We need a bright orange marker that shows on each side of a small black quadcopter from above. It fills a triangular window in the polycarbonate guard, and goes in from below.

In the craft's coordinates (mm), the window's corners are (60.6, 0), (70.2, -5.2) and (70.2, 5.2), each rounded 0.6. The guard's deck there runs from z = 9 to z = 11.2. Below the deck, a wall stands just outboard, with its face at x = 70.87.

The marker carries no load, but must stay in when the craft hits a wall, and must not stand proud of the deck, where it would be scraped off. The same piece has to serve left and right. Two per craft, 6,000 a year.

Polycarbonate matches the guard, so both move alike with heat and one adhesive suits both. At 6,000 a year the piece is moulded in its colour, with no paint to scrape off.

The body follows the window with 0.15 of play all round. It rises 1.6 from the deck's underside and stops 0.6 below the top, out of reach of scrapes.

A flange 1.2 thick reaches 0.6 beyond the window. It sets the depth, gives the glue a ledge, and can't pass upward. Its outer edge comes to x = 70.8, only 0.07 from the wall; the play lets the marker shift inward if the mouldings vary.

The triangle is symmetrical about its centre line, so half a turn about the craft's middle makes the left marker the right one.

The model, in FreeCAD:

```python
"""Marker. The orange insert: pushed up into the guard's side web, and glued by its flange."""

import math
import FreeCAD as App
import Part
from FreeCAD import Vector

DECK_TOP = 11.2
DECK_LOW = 9
TRIANGLE = [(60.6, 0, 0.6), (70.2, -5.2, 0.6), (70.2, 5.2, 0.6)]
TRIANGLE_SINK, MARKER_PLAY, MARKER_FLANGE = 0.6, 0.15, (0.6, 1.2)


def profile(z, points, offset):
    """A counterclockwise polygon at height z, grown by offset; the third number rounds that corner."""
    arcs = []
    for i, (x, y, radius) in enumerate(points):
        corner = Vector(x, y, z)
        before = (Vector(*points[i - 1][:2], z) - corner).normalize()
        after = (Vector(*points[(i + 1) % len(points)][:2], z) - corner).normalize()
        inward = (before + after).normalize()
        center = corner + inward * (radius / math.sin(before.getAngle(after) / 2))
        r = radius + offset
        start = center + Vector(-before.y, before.x, 0) * r
        end = center + Vector(after.y, -after.x, 0) * r
        arcs.append((start, center - inward * r, end))

    edges = []
    for i, (start, middle, end) in enumerate(arcs):
        edges.append(Part.Arc(start, middle, end).toShape())
        edges.append(Part.LineSegment(end, arcs[(i + 1) % len(arcs)][0]).toShape())
    return Part.Face(Part.Wire(edges))


body = profile(DECK_LOW, TRIANGLE, -MARKER_PLAY).extrude(Vector(0, 0, DECK_TOP - TRIANGLE_SINK - DECK_LOW))
flange = profile(DECK_LOW, TRIANGLE, MARKER_FLANGE[0]).extrude(Vector(0, 0, -MARKER_FLANGE[1]))
marker = body.fuse(flange).removeSplitter()

result = marker
Part.show(result)
```
